In a folded servo gearbox this wheel has to turn round a fixed hood that covers the motor's pinion. All heights are from the underside of its teeth.
- Hood, on the same axis: 7.4 mm in diameter up to 3.2 mm, then a boss 4.4 mm across up to 4.1 mm.
- Driven 4:1 by a 12-tooth pinion, module 0.3, 20°, shift +0.35, 9 mm away.
- Above 1.9 mm that neighbouring axis carries a larger pinion, 6.3 mm over the tips.
- Another wheel passes overhead at 5.8 mm; one below ends at -0.4 mm.
- Its own hardened pinion stands on the boss: 12 teeth of module 0.3, 20°, shift +0.35, turned down to 3.96 mm where they enter this wheel.
- 0.12 N m at stall.
- Yearly need: 100,000.

Teeth low down and a pinion high up, with a fixed hood between, make this wheel a hat. That can't be blanked flat, so it is turned from bar, and brass C360 cuts fast. The tooth force is 0.12 / 0.0072 = 17 N; on a 1.5 mm brim that gives about 150 MPa at the root, which brass carries.

The crown is 10 mm outside and 8 inside. This leaves 0.3 mm round the hood, a 1 mm wall, and over 0.8 mm to the larger pinion next door. It ends at 5.4 mm, 0.4 below the wheel overhead. The 1.2 mm web at its top clears the boss by 0.1 mm.

The web has a broached hole with twelve notches, 3.9 mm at the tips. The pinion's hard teeth are 0.06 mm larger and bite in. The brim is hobbed with 48 teeth at a shift of -0.35, to suit the driving pinion at 9 mm.

The model, in build123d:

```python
"""Second wheel. A hat that covers the hood, with its teeth on the brim."""

from math import acos, cos, pi, radians, sin, tan
from build123d import *

LEAD_IN = 0.2
PRESSURE_ANGLE = 20
SHIFT = 0.35
FREE_MESH = 0.03
WHEEL_2 = (0.3, 48, -SHIFT, FREE_MESH)
PINION_2 = (0.3, 12, SHIFT, FREE_MESH)
WHEEL_GAP = 0.4
GEAR_1_Z = 25.2
WHEEL_1_T = 1
WHEEL_2_T = 1.5
OUTPUT_WHEEL_T = 3.5
WHEEL_2_Z = GEAR_1_Z + WHEEL_1_T + WHEEL_GAP
PINION_3_Z = OUTPUT_WHEEL_Z = WHEEL_2_Z + WHEEL_2_T + WHEEL_GAP
OUTPUT_WHEEL_TOP = OUTPUT_WHEEL_Z + OUTPUT_WHEEL_T
WHEEL_3_Z = OUTPUT_WHEEL_TOP + WHEEL_GAP
HAT_D, HAT_H, HAT_BORE, HAT_WEB = 10, WHEEL_3_Z - WHEEL_GAP - WHEEL_2_Z, 8, 1.2
FINE_SEAT = (3.3, 3.9, 0.06, 2)  # the pinion's teeth bite into the brass as a knurl does
ON_BASE = (Align.CENTER, Align.CENTER, Align.MIN)


def tip_d(gear):
    module, teeth, shift, _ = gear
    return module * (teeth + 2 + 2 * shift)


def root_d(gear):
    module, teeth, shift, _ = gear
    return module * (teeth - 2.5 + 2 * shift)


def flank(gear, inner_d, outer_d, count=5):
    """(radius, half the tooth's angle) along an involute flank; it is radial inside the base circle."""
    module, teeth, shift, backlash = gear
    angle = radians(PRESSURE_ANGLE)
    base_r = module * teeth / 2 * cos(angle)
    at_base = (pi / 2 + 2 * shift * tan(angle) - backlash / module) / teeth + tan(angle) - angle
    radii = [(inner_d + (outer_d - inner_d) * k / (count - 1)) / 2 for k in range(count)]
    rolls = [acos(min(base_r / r, 1)) for r in radii]
    return [(r, at_base - tan(roll) + roll) for r, roll in zip(radii, rolls)]


def polar(radius, angle):
    return radius * cos(angle), radius * sin(angle)


def gear_outline(gear):
    """A spur gear with a tooth on +x."""
    side, pitch = flank(gear, root_d(gear), tip_d(gear)), 2 * pi / gear[1]
    (root_r, root_half), (tip_r, _) = side[0], side[-1]
    with BuildSketch(mode=Mode.PRIVATE) as outline:
        with BuildLine():
            for middle in (k * pitch for k in range(gear[1])):
                rising = [polar(r, middle - half) for r, half in side]
                falling = [polar(r, middle + half) for r, half in reversed(side)]
                Spline(*rising)
                ThreePointArc(rising[-1], polar(tip_r, middle), falling[0])
                Spline(*falling)
                ThreePointArc(falling[-1], polar(root_r, middle + pitch / 2), polar(root_r, middle + pitch - root_half))
        make_face()
    return outline.sketch


def seat_corners(pinion, seat):
    """The toothed hole that is broached in a wheel for its pinion's shortened teeth."""
    inner_d, outer_d, _, points = seat
    side, pitch = flank(pinion, inner_d, outer_d, points), 2 * pi / pinion[1]
    tooth = [(r, -half) for r, half in side] + side[::-1]
    return [polar(r, k * pitch + half) for k in range(pinion[1]) for r, half in tooth]


with BuildPart() as wheel:
    extrude(gear_outline(WHEEL_2), amount=WHEEL_2_T)
    Cylinder(HAT_D / 2, HAT_H, align=ON_BASE)
    chamfer(wheel.edges().group_by(Axis.Z)[-1], LEAD_IN)
    Cylinder(HAT_BORE / 2, HAT_H - HAT_WEB, align=ON_BASE, mode=Mode.SUBTRACT)
    with BuildSketch():
        Polygon(*seat_corners(PINION_2, FINE_SEAT), align=None)
    extrude(amount=HAT_H, mode=Mode.SUBTRACT)

result = wheel.part
```
